- Job: give a lift carriage a soft stop, then a hard one, at the bottom of its travel.
- Datum: top of the base plate z = 0, on the axis of an M4 thread in the plate.
- Buffer: polyurethane, 20 mm across, 12 high, with an M4 stud 7.5 long; 1,500 N/mm; bulges to 23 mm.
- Carriage foot: flat, 10 × 28 mm, centred on the axis, at z = 15 in its lowest working position.
- The foot must touch the buffer 1 mm below that, and metal 2.5 mm below it.
- Load: up to 3.9 kN on each foot if the drive runs on at full force.
- Room air inside a fan-cooled housing.
- 300 a year.

Two heights follow directly. The buffer's top belongs at z = 14, so it stands on a floor 2 mm thick. Metal must meet at z = 12.5, so that is the height of the rim. The buffer is then squeezed 1.5 mm and no more.

A cup round the buffer does both jobs in one turned piece, with no fastener of its own: the buffer's stud passes a 4.5 mm hole and clamps the cup to the plate. The bore is 23 mm, to leave room for the bulge.

The outside is 30 mm. The narrow foot meets the rim only in two patches, together about 58 mm². Even if they took the full 3.9 kN, that is 67 MPa, which 6061-T6 bears easily.

The model, in FreeCAD:

```python
"""Buffer cup."""

import FreeCAD as App
import Part
from FreeCAD import Vector

BUFFER_SQUEEZE = (1.5, 4)
BUFFER_H = 12
BUFFER_CUP, BUFFER_ROOM, BUFFER_FLOOR = 30, 23, 2  # the rim of a cup is the hard stop; room: for the buffer's bulge
CLEARANCE = {1.6: 1.8, 2: 2.4, 3: 3.4, 4: 4.5, 5: 5.5, 6: 6.6}

top = BUFFER_FLOOR + BUFFER_H - BUFFER_SQUEEZE[0]
cup = Part.makeCylinder(BUFFER_CUP / 2, top)
cup = cup.cut(Part.makeCylinder(BUFFER_ROOM / 2, top, Vector(0, 0, BUFFER_FLOOR)))
cup = cup.cut(Part.makeCylinder(CLEARANCE[4] / 2, top + 2, Vector(0, 0, -1)))

result = cup
Part.show(result)
```
